Three of these share the load between a sun and a fixed ring, so 1,200 a year are needed. Datum: the gearbox axis and the middle of the carrier window.

- Sun: 18 teeth; ring: 60 teeth; both module 0.7, 20°.
- Carrier: hardened 5 mm pins, 13.65 mm from the axis, in windows 10.0 wide.
- Load: 350 N on each pin, 175 N at each mesh.
- Speed: about 9,800 rpm relative to the pin, in grease.

Choose the bearing as well; it has to fit inside the gear.

To fit between sun and ring the planet needs (60 − 18) / 2 = 21 teeth, 16.1 mm over the tips. A width of 9.6 leaves 0.4 mm of side play in the window.

At 9,800 rpm a plain bore on the pin would wear, so I choose a drawn needle cup, 5 x 9 x 9. It runs directly on the hardened pin and needs no inner ring. The bore is 8.99, a light press fit, with 0.3 mm chamfers to start the cup. Between bore and tooth roots remain 2 mm of steel.

Tooth bending is low: 175 / (9.6 × 0.7 × 0.33) = 79 MPa. The flanks still roll fast under grease, so the gear is hobbed in 16MnCr5 and case-hardened.

The part in build123d (millimetres):

```python
"""Planet gear. z runs along its own axis from one end face; the middle of the carrier window is at z = 4.8, and the gearbox axis lies 13.65 mm to the side."""

import math
from build123d import *

LEAD_IN = 0.5
SEAT = 0.01  # interference of the needle cup in the bore, N6
PLANET_MODULE = 0.7
PLANET_TEETH = 21
PLANET_BACKLASH = 0.06
PLANET_D = PLANET_MODULE * (PLANET_TEETH + 2)
PLANET_FACE = 9.6
PLANET_NEEDLES = (5, 9, 9)
PLANET_OUTSIDE, PLANET_INSIDE = [(PLANET_D, PLANET_FACE, 0.2)], [(PLANET_NEEDLES[1] - SEAT, PLANET_FACE, 0.3)]


def length_of(steps):
    return sum(step[1] for step in steps)


def contour(steps, inside=False, start=0):
    """The corners (diameter, z) of a stepped shaft or bore, with a lead-in on each edge that stands out."""
    points, z, way = [], start, -1 if inside else 1
    for k, (d, length, *edge) in enumerate(steps):
        lead = edge[0] if edge else LEAD_IN
        before, after = (lead if not 0 <= n < len(steps) or way * (d - steps[n][0]) > 2 * lead else 0 for n in (k - 1, k + 1))
        points += [(d - 2 * way * before, z), (d, z + before)] if before else [(d, z)]
        z += length
        points += [(d, z - after), (d - 2 * way * after, z)] if after else [(d, z)]
    return points


def on_axis(points):
    """A half section through corners (diameter, z), to revolve about z."""
    return Face(Wire.make_polygon([(d / 2, 0, z) for d, z in points]))


def turned(outside, inside=None):
    return on_axis(contour(outside) + (contour(inside, True)[::-1] if inside else [(0, length_of(outside)), (0, 0)]))


def polar(radius, angle):
    return radius * math.cos(math.radians(angle)), radius * math.sin(math.radians(angle))


def tooth_flank(module, teeth, backlash, root, tip):
    """(radius, degrees from the tooth's middle) from root to tip; involute, 20 degrees."""
    pressure = math.radians(20)
    base = module * teeth / 2 * math.cos(pressure)
    involute = lambda a: math.tan(a) - a
    half = (math.pi / 2 - backlash / module) / teeth + involute(pressure)
    first, last = (math.sqrt((r / base) ** 2 - 1) for r in (max(root, base), tip))
    radii = [base * math.hypot(1, first + (last - first) * k / 4) for k in range(5)]
    return [(root, math.degrees(half))] * (root < base) + [(r, math.degrees(half - involute(math.acos(min(base / r, 1))))) for r in radii]


def toothed(module, teeth, backlash, z=0, internal=False):
    """A gear's outline with a tooth on +x; for an internal gear, the room inside it."""
    below, above = (0.95, 1.25) if internal else (1.25, 1)
    root, tip = module * (teeth / 2 - below), module * (teeth / 2 + above)
    flank, step, edges = tooth_flank(module, teeth, -backlash if internal else backlash, root, tip), 360 / teeth, []
    at = lambda r, angle: Vector(*polar(r, angle), z)
    for k in range(teeth):
        for side in (-1, 1):
            points = [at(r, k * step + side * angle) for r, angle in flank]
            edges += [Edge.make_line(*points[:2])] * (len(points) > 5) + [Edge.make_spline(points[-5:])]
        edges.append(Edge.make_three_point_arc(*(at(tip, k * step + side * flank[-1][1]) for side in (-1, 0, 1))))
        edges.append(Edge.make_three_point_arc(*(at(root, k * step + angle) for angle in (flank[0][1], step / 2, step - flank[0][1]))))
    return Face(Wire(edges))


def tooth_gaps(module, teeth, backlash, z=0):
    """What the hob takes out of a blank."""
    return Face(Wire.make_circle(module * (teeth / 2 + 2), Plane.XY.offset(z)), [toothed(module, teeth, backlash, z).outer_wire()])


outside = PLANET_OUTSIDE
inside = PLANET_INSIDE

with BuildPart() as planet:
    revolve(turned(outside, inside), Axis.Z)
    extrude(tooth_gaps(PLANET_MODULE, PLANET_TEETH, PLANET_BACKLASH), length_of(outside), (0, 0, 1), mode=Mode.SUBTRACT)

result = planet.part
```
